- The job: close the top and sides of a fanless supply with 1000 V inside, and let out about 25 W of warm air, mostly from above z 60. A 12 mm finger must not get in.
- Datum: x rearward from the nose, y from centre, z from the bench, in mm.
- Tray below: flange top z 50, edges y ±86.2. Screws of 4.2 rise through it at x 35, y ±74, into bought U-shaped nuts that grip 3 mm, hole 8.5 from the edge, legs 0.6 thick.
- Control panel: stays on the tray when the hood comes off. It leans back 60° from the bench, 3 thick, its face 4 behind a line from x 0, z 52. Its top edge, 103.5 up that slope, needs holding.
- Rear plate: outer face x 286.5, top z 120.5; M3 nuts at y ±80, z 111.
- Splashed with buffer, wiped with ethanol; 2,000 a year.

The panel stays behind, so the hood has to leave along the panel's own slope. That direction settles the fixings. A groove under the brow drops over the panel's top edge with 0.25 mm play, and two rear tabs come forward against the rear plate, with 4 mm holes for its M3 screws. At the front, 3 mm ledges start at x 26.5, which puts the clip nuts' holes at x 35.

It is one injection moulding in ABS V0, which insulates. The wall is 3.5 mm with 1° of draft, open below, in front and behind, so a core can fill it from below, and a second one, from the front, shapes the nose above the ledges.

Eight louvres a side, at 7.4 mm pitch, let the air out beside the warm zone. Each narrows from 5 mm outside to 3 mm inside, too small for a finger. The floor of each slot falls outward, so splashes drain and the side core draws. The wall is thickened to 4.5 mm there.

CAD program (build123d, mm):

```python
"""Cover."""

import math
from build123d import *

DRAFT = 1
FINE_DRAFT = 0.6
SLOPE = 60  # of the face and the louvres' front edge
WALL, INSIDE_ROUND = 3, 1
PLAY = 0.25
LENGTH, WIDTH = 294, 180
COVER_WALL, COVER_ROUND, RIM_BEVEL = 3.5, 2.5, 1.4
RIM_Z, NOSE_Z, ROOF_Z, BROW_Z = 45, 52, 124.5, 142.5
CHIN_X, CREASE_X, CREASE_R = 26, 121, 25
LOUVRES, LOUVRE_TOP, LOUVRE_PITCH, LOUVRE_GAP, SLAT_RISE = 8, 112, 7.4, 5, 1.9
SLAT_DEPTH, BACKING_X = 4.5, (60, 144)  # the wall is thicker behind the slats
FIELD_FRONT, FIELD_REAR, FIELD_LEAN, SEAM = 45, 140.5, 5, 0.8  # the louvre field at the rim
LEDGE_FRONT, LEDGE_REAR, LEDGE_Y, RIB, RIB_Z = 26.5, 45, 67, 2, 74
STOP_Y, STOP_Z = 56, 128  # behind the panel
CLIP_T = 0.6
CLIP_REACH = 8.5
CASE_HOLE, SMALL_HOLE = 4.8, 4
FRONT_SCREW = (LEDGE_FRONT + CLIP_REACH, 74)  # x, y
REAR_SCREW, TAB = (80, 111), (75, 105)  # y and z of the screw and of its tab's corner
BASE_TOP = 50
PANEL_DEPTH = 4
PANEL_TOP = 103.5
SINK_X = 286.5
TAN_SLOPE, TAN_DRAFT, TAN_FINE = (math.tan(math.radians(a)) for a in (SLOPE, DRAFT, FINE_DRAFT))
BROW_X = (BROW_Z - NOSE_Z) / TAN_SLOPE
BROW_FALL = (BROW_Z - ROOF_Z) / (CREASE_X - BROW_X)
LEDGE_Z = BASE_TOP + CLIP_T
RIM = Plane((0, 0, NOSE_Z), x_dir=(0, -1, 0), z_dir=(-TAN_SLOPE, 0, 1))


def on_face(v, depth):
    """x and z of a place on the slope."""
    point = RIM.from_local_coords((0, v, -depth))
    return point.X, point.Z


def cover_side(z, inset=0):
    return WIDTH / 2 - inset - (z - RIM_Z) * TAN_DRAFT


def across(points, half=WIDTH, mode=Mode.ADD):
    """A side profile in x and z, extruded to both sides."""
    with BuildPart() as prism:
        with BuildSketch(Plane.XZ):
            Polygon(*points, align=None)
        extrude(amount=half, both=True)
    return add(prism.part, mode=mode) if mode else prism.part


def between_walls(half_width, low, high):
    """All that lies between two drafted side walls."""
    with BuildPart() as prism:
        with BuildSketch(Plane.YZ):
            Polygon((-half_width(low), low), (half_width(low), low), (half_width(high), high), (-half_width(high), high), align=None)
        extrude(amount=2 * LENGTH, both=True)
    return prism.part


def cover_form(inset=0):
    """The cover as a solid block; with its wall as inset, the room in it."""
    drop = inset * math.hypot(1, BROW_FALL)
    brow_x = BROW_X - drop / (TAN_SLOPE + BROW_FALL)
    crease = (CREASE_X - (drop - inset) / BROW_FALL, ROOF_Z - inset)
    with BuildPart() as form:
        with BuildSketch(Plane.XZ) as side:
            Polygon((0, NOSE_Z), (CHIN_X, RIM_Z), (LENGTH, RIM_Z), (LENGTH - (crease[1] - RIM_Z) * TAN_DRAFT, crease[1]), crease,
                    (brow_x, NOSE_Z + brow_x * TAN_SLOPE), align=None)
            fillet(side.vertices().sort_by_distance((*crease, 0))[0], CREASE_R + inset)
        extrude(amount=WIDTH, both=True)
        add(between_walls(lambda z: cover_side(z, inset), 0, 2 * BROW_Z), mode=Mode.INTERSECT)
        shoulders = [e for e in form.edges() if abs(e.center().Y) > 1 and e.center().Z > crease[1] - 1]
        fillet(shoulders, INSIDE_ROUND if inset == COVER_WALL else COVER_ROUND)
        if not inset:
            chamfer([e for e in form.edges() if abs(e.center().Y) > 1 and e.center().Z < NOSE_Z], RIM_BEVEL)
    return form.part


def nose_room(reach=0):
    """The inside of the nose above the ledges, which widens toward the front."""
    low, rear = LEDGE_Z + WALL, LEDGE_REAR + RIB
    half = cover_side(low, COVER_WALL)
    with BuildPart() as room:
        for z in (low, NOSE_Z + rear * TAN_SLOPE + 1):
            near = half - (z - low) * TAN_DRAFT
            far = near + (rear + reach) * TAN_FINE
            with BuildSketch(Plane.XY.offset(z)):
                Polygon((rear, -near), (rear, near), (-reach, far), (-reach, -far), align=None)
        loft()
    return room.part


def louvre_field(inset, border=0):
    """The trapezoid round the louvres on the +y side, from inset under the wall's face outward."""
    low, lean = RIM_Z - 1, math.tan(math.radians(FIELD_LEAN))
    with BuildPart() as field:
        with BuildSketch(Plane.XZ):
            Polygon(*[(FIELD_FRONT + border + (z - RIM_Z) / TAN_SLOPE, z) for z in (LOUVRE_TOP, low)],
                    *[(FIELD_REAR - border - (z - RIM_Z) * lean, z) for z in (low, LOUVRE_TOP)], align=None)
        extrude(amount=-WIDTH)
        add(between_walls(lambda z: cover_side(z, inset), 0, BROW_Z), mode=Mode.SUBTRACT)
    return field.part


def slat_backing():
    """The thicker wall on the +y side, which runs up to the roof so that the core draws."""
    (front, rear), lean = BACKING_X, (BROW_Z - NOSE_Z) * TAN_FINE
    with BuildPart() as backing:
        with BuildSketch(Plane.XZ):
            Polygon((front, NOSE_Z), (rear, NOSE_Z), (rear + lean, BROW_Z), (front - lean, BROW_Z), align=None)
        extrude(amount=-WIDTH)
        add(between_walls(lambda z: cover_side(z, SLAT_DEPTH), 0, 2 * BROW_Z), mode=Mode.SUBTRACT)
    return backing.part


with BuildPart(mode=Mode.PRIVATE) as slots:
    with BuildSketch(Plane.YZ):
        for top in (LOUVRE_TOP - k * LOUVRE_PITCH for k in range(LOUVRES)):
            outer, inner = cover_side(top) + 0.1, cover_side(top, SLAT_DEPTH) - 0.1
            Polygon((inner, top - 0.1), (inner, top - LOUVRE_GAP + SLAT_RISE), (outer, top - LOUVRE_GAP), (outer, top), align=None)
    extrude(amount=LENGTH)
    add(louvre_field(2 * COVER_WALL), mode=Mode.INTERSECT)
    add(louvre_field(SEAM) - louvre_field(2 * SEAM, SEAM))  # the seams beside the louvres, as grooves in the one moulding
    mirror(about=Plane.XZ)
(lip_x, lip_z), (back_x, back_z) = on_face(PANEL_TOP + PLAY, PANEL_DEPTH), on_face(PANEL_TOP + PLAY, PANEL_DEPTH + WALL)
stop_x = back_x + 0.1
with BuildPart(mode=Mode.PRIVATE) as lugs:
    with BuildSketch(Plane.XZ.offset(-LEDGE_Y)):  # ledge for the front clip nut, with its rib
        Polygon((LEDGE_FRONT, LEDGE_Z), (LEDGE_REAR + RIB - 0.4, LEDGE_Z), (LEDGE_REAR + RIB, RIB_Z), (LEDGE_REAR, RIB_Z),
                (LEDGE_REAR, LEDGE_Z + WALL), (LEDGE_FRONT, LEDGE_Z + WALL - 0.2), align=None)
    extrude(amount=LEDGE_Y - WIDTH / 2)
    with BuildSketch(Plane.XY.offset(BROW_Z)):  # stop behind the panel's top corner
        with Locations((stop_x, STOP_Y)):
            Rectangle(RIB + 0.4, WIDTH / 2 - STOP_Y, align=Align.MIN)
    extrude(amount=STOP_Z - BROW_Z, taper=DRAFT)
    with BuildSketch(Plane.XY.offset(ROOF_Z)):  # tab behind the chassis' rear plate
        with Locations((SINK_X - 0.05, TAB[0])):
            Rectangle(WALL + 0.2, WIDTH / 2 - TAB[0], align=Align.MIN)
    extrude(amount=TAB[1] - ROOF_Z, taper=FINE_DRAFT)
    with Locations((*FRONT_SCREW, LEDGE_Z)):
        Cylinder(CASE_HOLE / 2, 3 * WALL, mode=Mode.SUBTRACT)
    with Locations(Location((SINK_X, *REAR_SCREW), (0, 90, 0))):
        Cylinder(SMALL_HOLE / 2, 3 * WALL, mode=Mode.SUBTRACT)
    add(slat_backing())
    mirror(about=Plane.XZ)
    add(cover_form(COVER_WALL / 2), mode=Mode.INTERSECT)
with BuildPart() as cover:
    add(cover_form())
    add([cover_form(COVER_WALL), nose_room()], mode=Mode.SUBTRACT)
    across([(lip_x - 1, lip_z - 3), (stop_x, lip_z - 3), (stop_x, back_z), (lip_x, lip_z), (lip_x - 1, lip_z)],
           cover_side(lip_z, COVER_WALL + 0.05), Mode.SUBTRACT)  # groove for the panel's top edge
    add(lugs.part)
    add(slots.part, mode=Mode.SUBTRACT)

result = cover.part
```
